Each of the 200 prosthetic feet we build a year needs one spring that carries the toe's load to the ankle bracket. Measure from the heel end of the bracket's seat, which slopes 28 degrees down to the toe and ends 65 mm forward. A 4.76 mm leaf lies between the seat and this part and follows it to the toe. Two M8 bolts pass 30 mm along the seat, at ±9 mm. At the front, the part rests on a sole leaf whose top is 147 mm forward and 79.5 mm down, sloping 11 degrees; two M6 bolts at ±13 mm hold it there. Rubber wedges press up from below, 33 to 58 mm forward. A step pushes up with 1,470 N, 194 mm forward. The foot shell leaves about 60 mm of width and narrows to the heel.

The bending moment grows from toe to bracket, so the leaf should be thicker at the back. I mill it from a 7075-T6 block, which gives two thicknesses and a smooth bend in one piece.

At the seat's front edge the load has a 129 mm lever: 1,470 N x 129 mm = 189 N m. With 54 mm of width and 12 mm of thickness that is 146 MPa. After the bend the leaf is 9 mm thick. Where that thickness begins, the lever is about 74 mm and the stress 149 MPa, so both parts work equally hard. The thin leaf above takes a little of it.

That is near what 7075 bears for many steps, so the surface matters: it is tumbled and painted, as anodising would shorten its life. The heel's corners are rounded to 24 mm for the narrowing shell, the toe's to 9 mm.

CAD program (CadQuery, mm):

```python
"""Main blade. The origin lies 50 mm forward of the heel end of the bracket's seat and 114 mm above it, midway across; x points to the toe, y to the outer side, z up."""

import math
import cadquery as cq

SIDES = (1, -1)  # outer (lateral) and inner (medial)
CLEAR = {6: 6.6, 8: 9}


def polar(radius, degrees, about=(0, 0)):
    return (about[0] + radius * math.cos(math.radians(degrees)), about[1] + radius * math.sin(math.radians(degrees)))


def slant(origin, degrees, along, across=0):
    """A place along a slanted line, and to the left of it."""
    return polar(across, degrees + 90, polar(along, degrees, origin))


def crossing(a, a_degrees, b, b_degrees):
    turn = math.radians(b_degrees)
    along = ((b[0] - a[0]) * math.sin(turn) - (b[1] - a[1]) * math.cos(turn)) / math.sin(math.radians(b_degrees - a_degrees))
    return polar(along, a_degrees, a)


def at_y(point, y):
    return (point[0], y, point[1])


SEAT_AT = (-50, -114)
SEAT_SLOPE = -28
JOINT_AT, JOINT_SLOPE, JOINT_END = (97, -193.5), -11, 16  # on top of the sole blade, at its bolts
MAIN_W = 54
TOP_T = 4.76
MAIN_T = 12
MAIN_TIP = 9
BLADE_BOLT_AT = 30
BLADE_BOLT_Y = 9
TOE_BOLT_Y = 13


def upper_blade_path(under_seat, over_joint, radius, beyond=0):
    """Start, both ends of the bend, and end."""
    start, end = slant(SEAT_AT, SEAT_SLOPE, -beyond, -under_seat), slant(JOINT_AT, JOINT_SLOPE, JOINT_END + beyond, over_joint)
    corner = crossing(start, SEAT_SLOPE, end, JOINT_SLOPE)
    back = radius * math.tan(math.radians(JOINT_SLOPE - SEAT_SLOPE) / 2)
    return [start, polar(-back, SEAT_SLOPE, corner), polar(back, JOINT_SLOPE, corner), end]


def heading(a, b):
    return math.degrees(math.atan2(b[1] - a[1], b[0] - a[0]))


BEND_R = 80
HEEL_R, TOE_R = 24, 9
upper = upper_blade_path(TOP_T, MAIN_TIP, BEND_R, 3)
lower = upper_blade_path(TOP_T + MAIN_T, 0, 70, 3)[::-1]
heel, toe = upper_blade_path(TOP_T + MAIN_T / 2, 0, 0)[::3]

# A milled leaf seen square to its chord, from the heel.
plan = (
    cq.Workplane("XY")
    .box(math.dist(heel, toe), MAIN_W, 80, centered=(False, True, True))
    .edges("|Z and <X").fillet(HEEL_R)
    .edges("|Z and >X").fillet(TOE_R)
    .rotate((0, 0, 0), (0, 1, 0), -heading(heel, toe))
    .translate(at_y(heel, 0))
)


def bolt_holes(at, slope, y, diameter):
    """A pair of bolt holes, square to a sloping face."""
    plane = cq.Plane(origin=at_y(at, 0), xDir=at_y(polar(1, slope), 0), normal=at_y(polar(1, slope + 90), 0))
    return (
        cq.Workplane(plane)
        .pushPoints([(0, s * y) for s in SIDES])
        .circle(diameter / 2)
        .extrude(2 * MAIN_T, both=True)
    )


leaf = (
    cq.Workplane("XZ")
    .moveTo(*upper[0])
    .lineTo(*upper[1])
    .tangentArcPoint(upper[2], relative=False)
    .lineTo(*upper[3])
    .lineTo(*lower[0])
    .lineTo(*lower[1])
    .tangentArcPoint(lower[2], relative=False)
    .lineTo(*lower[3])
    .close()
    .extrude(MAIN_W, both=True)
    .intersect(plan)
    .cut(bolt_holes(slant(SEAT_AT, SEAT_SLOPE, BLADE_BOLT_AT, -TOP_T), SEAT_SLOPE, BLADE_BOLT_Y, CLEAR[8]))
    .cut(bolt_holes(slant(JOINT_AT, JOINT_SLOPE, 0, MAIN_TIP), JOINT_SLOPE, TOE_BOLT_Y, CLEAR[6]))
)

result = leaf
```
